This part is the main deck of a small quadcopter, 2,000 a year, used outdoors in dry weather; positions are from the body's centre, x right and y forward. Four 17 mm wide arms lie under it at 35.2° to x, on a 3 mm phenolic clamp plate, held by M3 screws from below at (±15.75, ±32.5) and (±35.4, ±46.3); the first four run on into standoffs, the others into press nuts with a body of 4.58 mm over its knurl and a 5.8 × 1 mm flange, over which motor plugs lie flat, and at 24 N of thrust an arm pushes up with 99 N, 7 mm outboard of its outer screw. It also carries standoffs on M3 screws at (±15.75, ±95), circuit boards on M3 screws on a 30.5 mm square at the centre, a transmitter on M2 screws on a 20 mm square centred at y = -65, and two upright camera cheeks with tabs 3.6 × 2 mm at x = ±10.5, y = 72 and 84.5.

The deck has to join many bolted neighbours in one plane, close under circuit boards, so I rout it from 3 mm phenolic laminate, which insulates.

The body is a strip about 199 mm long. Four wings follow the arms to 31 mm beyond the inner screws, which takes the plate to 91 mm wide. At the outer screw the wing is about 19 mm across, less a 6 mm recess. The arm's push gives 99 × 7 / (13 × 3² / 6) = 36 MPa there, against roughly 100 MPa for the laminate. But that push is balanced at the inner screw, 31 mm from the wing's end, where the deck is about 26 mm across from its edge to the front window, less a 3.2 mm hole. The clamp plate, which the outer screws make bend with the deck, is about 23.6 mm across there, less the same hole: 99 × 31 / ((22.8 + 20.4) × 3² / 6) = 47 MPa. That bears full thrust and gusts, but about 50 N up on one motor would break the pair, and a hard landing easily gives that, so in phenolic the deck as drawn is too weak. Before it is made, the sheet must change to 3 mm glass-epoxy laminate, FR4, which also insulates and bears over 300 MPa in bending, against 99 × 31 / (22.8 × 3² / 6) = 90 MPa at full thrust even if the deck carried it alone.

The press-nut holes are counterbored 1 mm deep from above, so the flanges lie flush and the plugs rest flat. Screw holes are 3.2 mm for M3 and 2.2 mm for M2. The cheek slots are 5.1 × 2.2 mm: their round ends suit a small cutter and still pass the square-edged tabs. Four windows on the centre line take out weight between the screw groups.

The model, in CadQuery:

```python
"""Bottom plate."""

import math
import cadquery as cq

MOTOR_X, MOTOR_Y = 120, 106
POST_X, POST_MID_Y, POST_END_Y = 15.75, 32.5, 95
ARM_W = 17
ARM_ANGLE = math.degrees(math.atan2(MOTOR_Y - POST_MID_Y, MOTOR_X - POST_X))
ARM_SCREW_PITCH, WING_REACH = 24, 31  # outward from the inner screw
BOTTOM_T = 3
BODY_HALF, WAIST_Y, WING_BACK_Y = 23, 18.5, 54
EAR_R, NOSE_Y, SHOULDER_Y = 4.4, 89.5, 84
TAIL_TAPER_Y = -91.5
BOTTOM_TAIL_Y = -99.5
BOTTOM_WINDOWS = [(23, 40, 52, 5.5), (16, 57.5, 69, 3), (12, -13, 13, 3), (12, -73, -57, 3)]  # width, from, to, radius
M3_CLEAR = 3.2
M2_CLEAR = 2.2
PRESS_NUT_D = 4.5
PRESS_NUT_FLANGE_D = 5.8
PRESS_NUT_FLANGE_T = 1
CAMERA_W = 19
CAMERA_Y = 80
CHEEK_T = 2
TAB_SLOT_L = 5.1
TAB_PLAY = 0.2
BOTTOM_TABS = (-8, 4.5)
CHEEK_X = CAMERA_W / 2 + CHEEK_T / 2
ROTORS = {1: (1, -1, -1, 88.5, 67), 2: (1, 1, 1, 29, 30), 3: (-1, -1, 1, 96, 22), 4: (-1, 1, -1, 33, 35)}
STACK_PITCH = 30.5
VTX_Y = -65
VTX_PITCH = 20
CORNERS = [(side, end) for side, end, *_ in ROTORS.values()]


def polar(radius, angle):
    return radius * math.cos(math.radians(angle)), radius * math.sin(math.radians(angle))


def on_arm(along, across=0):
    """A place on the front right arm: outward from its inner screw, and forward of its centre line."""
    (ax, ay), (bx, by) = polar(along, ARM_ANGLE), polar(across, ARM_ANGLE + 90)
    return POST_X + ax + bx, POST_MID_Y + ay + by


def four(x, y, middle=0):
    return [(side * x, middle + end * y) for side, end in CORNERS]


def rounded(corners):
    """A face through corners (x, y, radius), anticlockwise."""
    points = [corner[:2] for corner in corners]
    sketch = cq.Sketch().polygon(points + points[:1])
    for x, y, radius in corners:
        sketch = sketch.vertices(cq.selectors.NearestToPointSelector((x, y, 0))).fillet(radius).reset()
    return sketch


def both_sides(right):
    """The corners of a symmetric outline from those of its right half, tail to nose."""
    return right + [(-x, y, radius) for x, y, radius in reversed(right)]


def window(width, start, end, radius):
    return (
        cq.Workplane("XY")
        .center(0, (start + end) / 2)
        .rect(width, end - start)
        .extrude(BOTTOM_T)
        .edges("|Z")
        .fillet(radius)
    )


MID_POSTS, END_POSTS = four(POST_X, POST_MID_Y), four(POST_X, POST_END_Y)
ARM_NUTS = four(*on_arm(ARM_SCREW_PITCH))
STACK_HOLES = four(STACK_PITCH / 2, STACK_PITCH / 2)
VTX_HOLES = four(VTX_PITCH / 2, VTX_PITCH / 2, VTX_Y)
NOSE = [(BODY_HALF, SHOULDER_Y, 5), (POST_X + EAR_R, NOSE_Y, 3), (POST_X + EAR_R, POST_END_Y + EAR_R, EAR_R - 0.1),
        (POST_X - EAR_R, POST_END_Y + EAR_R, EAR_R - 0.1), (POST_X - EAR_R, NOSE_Y, 2)]
WING = [(BODY_HALF, WAIST_Y, 6), (*on_arm(WING_REACH, -ARM_W / 2), 2), (*on_arm(WING_REACH, ARM_W / 2), 2)]


def fore_and_aft(front):
    return [(x, -y, radius) for x, y, radius in reversed(front)] + front


def tab_slots(places):
    return [(side * CHEEK_X, CAMERA_Y + y) for side in (-1, 1) for y in places]


back = POST_X + (WING_BACK_Y - on_arm(0, ARM_W / 2)[1]) / math.tan(math.radians(ARM_ANGLE)) + on_arm(0, ARM_W / 2)[0] - POST_X
wings = fore_and_aft(WING + [(back, WING_BACK_Y, 3), (BODY_HALF - 1, WING_BACK_Y, 4)])
tail = [(POST_X + EAR_R - 1, BOTTOM_TAIL_Y, 3), (BODY_HALF - 1, TAIL_TAPER_Y, 4)]
outline = rounded(both_sides(tail + wings + [(BODY_HALF - 1, SHOULDER_Y, 5)] + NOSE[1:]))

plate = cq.Workplane("XY").placeSketch(outline).extrude(BOTTOM_T)
for sizes in BOTTOM_WINDOWS:
    plate = plate.cut(window(*sizes))
plate = (
    plate.faces(">Z")
    .workplane(origin=(0, 0, BOTTOM_T))
    .pushPoints(tab_slots(BOTTOM_TABS))
    .slot2D(TAB_SLOT_L, CHEEK_T + TAB_PLAY, 90)
    .cutThruAll()
    .pushPoints(MID_POSTS + END_POSTS + STACK_HOLES)
    .hole(M3_CLEAR)
    .pushPoints(VTX_HOLES)
    .hole(M2_CLEAR)
    .pushPoints(ARM_NUTS)
    .cboreHole(PRESS_NUT_D, PRESS_NUT_FLANGE_D + 0.2, PRESS_NUT_FLANGE_T)
)

result = plate
```
